- Carries and turns one wheel of a 0.5 kg toy robot; 200,000 a year, so cost per piece matters.
- Datum: the inner end of the inner bearing bush; outward is positive.
- Pressed on: plastic bushes at 0 to 4 and 21.6 to 25.6 mm, and a clutch disc from 14.1 to 21.6 mm. All have hexagonal holes, 2.92 mm across flats.
- Turning free on it: a gear with a 3.54 mm round bore, 11.1 to 14.1 mm.
- Wheel: a 3 mm hexagonal socket from 26 mm, then a 2.66 mm round hole from 34.6 to 43 mm. The tyre's middle is at 36.5 mm.
- Load: up to 0.12 N m, and 5 N on the tyre.
- The axle must not pull out through the inner bush. While the wheel is pressed on, a post backs the axle. Its closed face, at -1.65 mm, is the floor of the 5.8 mm bore in which the axle's inner end turns.

With plastic parts on it, a hexagon is the natural shaft: it turns them by its flats, with no pins or flats to cut. I make it 3 mm across flats, 33 mm long, and 5 N on the overhanging tyre bends it by only about 5 x 12.4/2.8 = 22 MPa.

The outer end steps down to a 2.7 mm round with a rolled knurl, which bites into the wheel's 2.66 mm hole and keeps it on. The inner end has a 5 mm head, 1.5 mm thick. It stops the bush, clears the 5.8 mm bore by 0.4 mm all round, and rests flat on the post's face while the wheel is pressed home.

Turning this from bar would cut most of a 5 mm rod away. Cold heading forms hexagon, step and head from wire in three blows and wastes nothing, which pays at 200,000 a year. C10C flows well enough for that, and nickel keeps it from rusting.

CAD program (build123d, mm):

```python
"""Axle. Its head keeps it in the gearbox, and the knurl on its round end keeps the wheel on"""

import math
from build123d import *

AXLE_AF, AXLE_FROM, AXLE_STEP, AXLE_TO = 3.0, 11.3, 44.5, 54.3  # 3 mm hexagon; then its start, step and end, measured from the robot's middle (the brief's datum lies at 11.3)
AXLE_HEAD_D, AXLE_HEAD_T, KNURL_D = 5.0, 1.5, 2.7  # its head, behind the inner bush, and its knurled end


def tan(angle):
    return math.tan(math.radians(angle))


def rod(a, b, d, draft=0.0):
    """A round boss or core pin, d across at a, that grows toward b by its draft."""
    a, b = Vector(a), Vector(b)
    plane, length = Plane(a, z_dir=b - a), (b - a).length
    return Solid.make_cone(d / 2, d / 2 + length * tan(draft), length, plane) if draft else Solid.make_cylinder(d / 2, length, plane)


def turned(profile, plane=Plane.XY):
    """A profile of (radius, height) revolved about the plane's normal."""
    face = Face(Wire.make_polygon([(0, r, h) for r, h in profile]))
    return plane * Solid.revolve(face, 360, Axis.Z)


def axle_profile():
    """(radius, height) over the hexagon's corners; z = 0 is under the head."""
    corner, head, r = AXLE_AF / math.sqrt(3), AXLE_HEAD_D / 2, KNURL_D / 2
    step, end = AXLE_STEP - AXLE_FROM, AXLE_TO - AXLE_FROM
    return [(0, -AXLE_HEAD_T), (head - 0.3, -AXLE_HEAD_T), (head, 0.3 - AXLE_HEAD_T), (head, 0), (corner, 0), (corner, step), (r, step + 0.8), (r, end - 0.4), (r - 0.3, end), (0, end)]


with BuildPart() as axle:
    with BuildSketch():
        RegularPolygon(AXLE_AF / 2, 6, major_radius=False)
    extrude(amount=AXLE_TO - AXLE_FROM)
    add(rod((0, 0, -AXLE_HEAD_T), (0, 0, 0), AXLE_HEAD_D + 1))
    add(turned([(r + 0.001 * (r > KNURL_D / 2), z) for r, z in axle_profile()]), mode=Mode.INTERSECT)

result = axle.part
```
